Design the gripping lever of a pneumatic sheet clamp, two of which face each other on one 8 mm pivot pin in a 19 mm fork and share its width; 8,000 are needed a year, for oily press shops. From the pivot, with x forward along the sheet's middle plane and y away from it, an 8.8 mm roller 5.2 mm long moves from x = -29.5 (shut) to -12 (50° open), beside an 8 mm driver on the fork's centre plane, whose round nose reaches 4.5 mm ahead of the roller's axis, and pushes with 122 N along x. The lever must press with 500 N at x = 26 on 0.9 mm sheet and stay locked without air on 0.6 to 1.5 mm sheet, where greased friction in the drive comes to about 0.13 of the roller's force; there it carries an 18 mm long tip with a 16.3 mm wide channel, seated at y = 13 and held by an M8 screw, all within x = 50 and y = 27.

A plain lever cannot turn 122 N into 500 N and also swing 50°, so the tail has a curved slot. Its far end is a ramp 8 mm long, with a wedge angle of 4.2 to 5.8°, below the 7.5° that a friction of 0.13 holds. It turns the jaw by 1.6°, more than the 1.0° that the sheet range needs. A 6 mm radius then leads into the steep part that swings the jaw.

The tail is 5.2 mm thick and runs beside the driver. The hub widens to 9.3 mm, for a long bearing on the pin, and has a flat that faces the driver when open.

At the front, a seat 18.4 mm long lies between the blade and a front lip, which keep the tip from sliding. The head is 14.5 mm wide, inside the tip's channel. A 7 mm radius eases the throat.

Investment casting in 42CrMo4 gives this outline with little cutting. The roller's line contact needs a hardened slot, and ramp and pivot hole are ground afterwards.

CAD program (FreeCAD, mm):

```python
"""Jaw."""

import FreeCAD as App
import Part
from FreeCAD import Vector
from math import atan2, cos, degrees, radians, sin

SIDE_PLAY = 0.15  # beside the jaw tails
OPEN_ANGLE = 50
SHUT_ANGLE = -0.45  # empty jaws close past parallel, until their front teeth all but meet
STROKE = 17.5
SHUT_ARM = 29.5  # drive pin to pivot
OPEN_ARM = SHUT_ARM - STROKE
PIVOT_D = 8
CAM_W = 9
CAM_PLAY, SHUT_PLAY = 0.2, 0.04  # the roller's play, and its share on the shutting flank, which alone adds to the tips' gap
CAM_OFFSET = CAM_PLAY / 2 - SHUT_PLAY
RAMP_ANGLE, RAMP_L = 4.2, 8  # the self-locking end of the cam slot
CAM_BLEND_R, CAM_STEEPEST = 6, 55  # the swing does not jam below a friction of 0.45
SHUT_OVERRUN, OPEN_OVERRUN = 0.8, 1  # along the slot: the piston stops the stroke, even with its pads squashed
BODY_T = 32
FORK_GAP = 19
LEAD_IN = 0.4
DRIVER_T = 8
BLADE_IN, BLADE_OUT = DRIVER_T / 2 + SIDE_PLAY, FORK_GAP / 2 - SIDE_PLAY
HUB_R = 8.5
HUB_GAP = 0.05
HUB_FLAT = 7  # faces the driver when the jaw is open
TAIL_X, TAIL_R = 28.5, 8.5
BLADE_HOLE_AT, BLADE_HOLE_D = (2, 16.5), 4
JAW_L, JAW_BACK, HEAD_W = 38, 22.5, 14.5
HEAD_X, NECK_X = 16, 20  # the blade ends; the head reaches its full width
JAW_CHAMFER, JAW_CORNER_R, JAW_EDGE = 5, 4, 1
THROAT_Y = 9
THROAT_R, HUB_ROOT_R = 7, 0.5  # the throat carries the jaw's whole moment
GRIP_X, SEAT_Y = 26, 13
SEAT_PLAY = 0.2
TIP_L = 18
TIP_SCREW_D = 8

Z_AXIS = Vector(0, 0, 1)


def polar(length, angle):
    return Vector(length * cos(radians(angle)), length * sin(radians(angle)), 0)


def line(a, b):
    return Part.LineSegment(a, b).toShape()


def arc(a, b, c):
    """The arc from a through b to c."""
    return Part.Arc(a, b, c).toShape()


def prism(points, direction):
    return Part.Face(Part.makePolygon(points + points[:1])).extrude(direction)


def along_arc(start, angle, radius, new_angle):
    """Where an arc that leaves start at angle has turned to new_angle; a negative radius turns right."""
    return start + polar(radius, angle + 90) - polar(radius, new_angle + 90)


def cam_path():
    """The roller's way through the jaw: locking ramp, blend, and a reverse curve to where the pin stands with the jaw open.
    Gives points with the path's direction there: the ends of each piece, and the middles of the two arcs."""
    slope = RAMP_ANGLE - SHUT_ANGLE
    shut = polar(SHUT_ARM, 180 - SHUT_ANGLE)
    ramp_start = shut - polar(SHUT_OVERRUN, slope)
    ramp_end = shut + polar(RAMP_L, slope)
    blend_angle = (slope + CAM_STEEPEST) / 2
    blend_mid = along_arc(ramp_end, slope, CAM_BLEND_R, blend_angle)
    blend_end = along_arc(ramp_end, slope, CAM_BLEND_R, CAM_STEEPEST)
    swing_end = polar(OPEN_ARM, 180 - OPEN_ANGLE)
    chord = swing_end - blend_end
    swing_angle = degrees(atan2(chord.y, chord.x))
    swing_r = chord.Length / (2 * sin(radians(swing_angle - CAM_STEEPEST)))
    swing_mid = along_arc(blend_end, CAM_STEEPEST, swing_r, swing_angle)
    end_angle = 2 * swing_angle - CAM_STEEPEST
    return [
        (ramp_start, slope),
        (ramp_end, slope),
        (blend_mid, blend_angle),
        (blend_end, CAM_STEEPEST),
        (swing_mid, swing_angle),
        (swing_end, end_angle),
        (swing_end + polar(OPEN_OVERRUN, end_angle), end_angle),
    ]


def cam_outline(width=CAM_W):
    """The slot, set off so that its shutting flank lies close to the roller."""
    path = [(p - Vector(0, CAM_OFFSET, 0), angle) for p, angle in cam_path()]
    left = [p + polar(width / 2, angle + 90) for p, angle in path]
    right = [p - polar(width / 2, angle + 90) for p, angle in path]
    (start, start_angle), (end, end_angle) = path[0], path[-1]
    return Part.Face(Part.Wire([
        line(left[0], left[1]),
        arc(left[1], left[2], left[3]),
        arc(left[3], left[4], left[5]),
        line(left[5], left[6]),
        arc(left[6], end + polar(width / 2, end_angle), right[6]),
        line(right[6], right[5]),
        arc(right[5], right[4], right[3]),
        arc(right[3], right[2], right[1]),
        line(right[1], right[0]),
        arc(right[0], start - polar(width / 2, start_angle), left[0]),
    ]))


def blade_outline():
    """The tail: one arc from the head's back to the lobe round the locking end of the slot."""
    reach = HEAD_X + TAIL_X
    back_r = (reach ** 2 + JAW_BACK ** 2 - TAIL_R ** 2) / (2 * (JAW_BACK - TAIL_R))
    lobe = Vector(-TAIL_X, 0, 0)
    back_centre = Vector(HEAD_X, JAW_BACK - back_r, 0)
    out = (lobe - back_centre).normalize()
    meet = lobe + out * TAIL_R
    back_mid = back_centre + (out + Vector(0, 1, 0)).normalize() * back_r
    throat = Vector(HUB_R + THROAT_R, THROAT_Y - THROAT_R, 0)
    hub_side = Vector(HUB_R, 0, 0)
    throat_start = Vector(HUB_R, throat.y, 0)
    throat_end = Vector(throat.x, THROAT_Y, 0)
    head_front = Vector(HEAD_X, THROAT_Y, 0)
    head_back = Vector(HEAD_X, JAW_BACK, 0)
    tail_bottom = Vector(-TAIL_X, -TAIL_R, 0)
    hub_bottom = Vector(0, -HUB_R, 0)
    return Part.Face(Part.Wire([
        line(hub_side, throat_start),
        arc(throat_start, throat + polar(THROAT_R, 135), throat_end),
        line(throat_end, head_front),
        line(head_front, head_back),
        arc(head_back, back_mid, meet),
        arc(meet, Vector(-TAIL_X - TAIL_R, 0, 0), tail_bottom),
        line(tail_bottom, hub_bottom),
        arc(hub_bottom, polar(HUB_R, -45), hub_side),
    ]))


def jaw_shape():
    """The jaw without its seat, slot and holes."""
    blade = blade_outline().translated(Vector(0, 0, -BLADE_OUT))

    root = Vector(HUB_R + HUB_ROOT_R, 0, -BLADE_IN + HUB_ROOT_R)
    root_top = Vector(HUB_R, 0, root.z)
    root_bottom = Vector(root.x, 0, -BLADE_IN)
    root_mid = root - Vector(cos(radians(45)), 0, sin(radians(45))) * HUB_ROOT_R
    section = Part.Face(Part.Wire([
        line(root_top, Vector(HUB_R, 0, -HUB_GAP)),
        line(Vector(HUB_R, 0, -HUB_GAP), Vector(0, 0, -HUB_GAP)),
        line(Vector(0, 0, -HUB_GAP), Vector(0, 0, -BLADE_IN - 1)),
        line(Vector(0, 0, -BLADE_IN - 1), Vector(HUB_R + 1, 0, -BLADE_IN - 1)),
        line(Vector(HUB_R + 1, 0, -BLADE_IN - 1), Vector(HUB_R + 1, 0, -BLADE_IN)),
        line(Vector(HUB_R + 1, 0, -BLADE_IN), root_bottom),
        arc(root_bottom, root_mid, root_top),
    ]))
    hub = section.rotated(Vector(), Z_AXIS, -45).revolve(Vector(), Z_AXIS, 360)
    flat = Part.makeBox(HUB_R, 2 * HUB_R, BLADE_OUT, Vector(HUB_FLAT, -HUB_R, -BLADE_IN))
    corner = Vector(HUB_FLAT, 0, -BLADE_IN)
    flat = flat.makeFillet(HUB_ROOT_R, [e for e in flat.Edges if (e.CenterOfMass - corner).Length < 1e-5])
    hub = hub.cut(flat.rotated(Vector(), Z_AXIS, 180 - OPEN_ANGLE))
    hub = hub.common(blade.extrude(Vector(0, 0, 2 * BLADE_OUT)))

    side = [(HEAD_X, THROAT_Y), (JAW_L, THROAT_Y), (JAW_L, JAW_BACK - JAW_CHAMFER), (JAW_L - JAW_CHAMFER, JAW_BACK), (HEAD_X, JAW_BACK)]
    head = prism([Vector(x, y, -HEAD_W / 2) for x, y in side], Vector(0, 0, HEAD_W))
    corners = [Vector(x, y, 0) for x, y in side[2:4]]
    head = head.makeFillet(JAW_CORNER_R, [e for e in head.Edges if min((e.CenterOfMass - c).Length for c in corners) < 1e-5])
    rim = [
        e for e in head.Edges
        if abs(abs(e.CenterOfMass.z) - HEAD_W / 2) < 1e-5 and e.CenterOfMass.x > HEAD_X + 1 and e.CenterOfMass.y > THROAT_Y + 1
    ]
    head = head.makeFillet(JAW_EDGE, rim)

    jaw = head.fuse(blade.extrude(Vector(0, 0, BLADE_OUT + HEAD_W / 2))).removeSplitter()
    # the head narrows to the blade, and leaves room for the driver and the other jaw
    inside = [(-2 * TAIL_X, -BLADE_IN), (HUB_R, -BLADE_IN), (NECK_X, HEAD_W / 2), (NECK_X, HEAD_W), (-2 * TAIL_X, HEAD_W)]
    outside = [(HEAD_X, -HEAD_W / 2), (HEAD_X - BLADE_OUT + HEAD_W / 2, -BLADE_OUT), (HEAD_X, -BLADE_OUT)]
    for points in (inside, outside):
        jaw = jaw.cut(prism([Vector(x, -2 * JAW_BACK, z) for x, z in points], Vector(0, 4 * JAW_BACK, 0)))
    return jaw.fuse(hub).removeSplitter()


shape, cam = jaw_shape(), cam_outline()
seat_l = TIP_L + 2 * SEAT_PLAY
cutters = [
    cam.translated(Vector(0, 0, -BODY_T / 2)).extrude(Vector(0, 0, BODY_T)),
    Part.makeCylinder(PIVOT_D / 2, BODY_T, Vector(0, 0, -BODY_T / 2)),
    Part.makeCylinder(BLADE_HOLE_D / 2, BODY_T, Vector(*BLADE_HOLE_AT, -BODY_T / 2)),
    Part.makeBox(seat_l, SEAT_Y, BODY_T, Vector(GRIP_X - seat_l / 2, 0, -BODY_T / 2)),
    Part.makeCone(PIVOT_D / 2, PIVOT_D / 2 + LEAD_IN, LEAD_IN, Vector(0, 0, -HUB_GAP - LEAD_IN)),
    Part.makeCone(PIVOT_D / 2 + LEAD_IN, PIVOT_D / 2, LEAD_IN, Vector(0, 0, -BLADE_OUT)),
    Part.makeCylinder(TIP_SCREW_D / 2, JAW_BACK, Vector(GRIP_X, SEAT_Y, 0), Vector(0, 1, 0)),
]
jaw = shape
for cutter in cutters:
    jaw = jaw.cut(cutter)

result = jaw.removeSplitter()
Part.show(result)
```
